An operator sets a slide with this hand grip, in a print shop where fingers may be inky, applying up to 1 N m. It goes on an 8 mm shaft that stands 18 mm out of a bearing plate and has a flat 1 mm deep and 6 mm long, centred 11.1 mm from the plate; it must run 0.1 mm clear of the plate, hold the shaft in place axially and come off for service. There are two on each product, 400 a year.

At 1 N m, a 24 mm grip asks for about 42 N from finger and thumb on opposite sides. The grip is knurled for inky fingers, and the whole knob is 38 mm long.

It is turned from 11SMnPb30 bar, which cuts and knurls easily. The 8 mm bore is 20 mm deep, so the 18 mm of shaft never touches its floor, and the knob's position comes from the set screw alone.

That M5 thread is 11 mm from the inner end. With the 0.1 mm running gap, it meets the middle of the shaft's flat. Tightened there, the screw holds the knob axially, and the flat's closed ends keep it from pulling off. Around the thread, the knob narrows to a 20 mm neck. From the flat to the neck's surface there are 7 mm, so a 6 mm long set screw ends 1 mm below the surface and can't catch a finger.

The part in CadQuery (millimetres):

```python
"""Knob. Its inner end lies on z = 0, 0.1 mm clear of the bearing plate, and the knob runs from there toward -z, away from the plate."""

import cadquery as cq

LEAD_IN = 0.3
JOURNAL_D = 8
KNOB_D, KNOB_L, KNOB_NECK_D, KNOB_NECK_L = 24, 38, 20, 17
KNOB_GROOVE_D, KNOB_GROOVE_AT, KNOB_GROOVE_W = 18, 5, 2
KNOB_BORE_L = 20
KNOB_SCREW_AT = 11

KNOB = [(KNOB_NECK_D - 1, 0), (KNOB_NECK_D, -0.5), (KNOB_NECK_D, -KNOB_NECK_L), (KNOB_D, -KNOB_NECK_L - 2), (KNOB_D, 1 - KNOB_L), (KNOB_D - 2, -KNOB_L)]

# the grip is knurled
knob = (
    cq.Workplane("XZ")
    .polyline([(0, 0)] + [(d / 2, z) for d, z in KNOB] + [(0, -KNOB_L)])
    .close()
    .revolve(360, (0, 0), (0, 1))
)

groove = (
    cq.Workplane("XY", origin=(0, 0, -KNOB_GROOVE_AT - KNOB_GROOVE_W))
    .circle(KNOB_D / 2)
    .circle(KNOB_GROOVE_D / 2)
    .extrude(KNOB_GROOVE_W)
)
knob = knob.cut(groove)

# A hole with a lead-in.
knob = knob.faces(">Z").workplane().hole(JOURNAL_D, KNOB_BORE_L)
knob = knob.faces(">Z").edges(cq.selectors.RadiusNthSelector(0)).chamfer(LEAD_IN)

screw_hole = (
    cq.Workplane("YZ", origin=(0, 0, -KNOB_SCREW_AT))
    .circle(5 / 2)
    .extrude(KNOB_NECK_D / 2)
)
result = knob.cut(screw_hole)
```
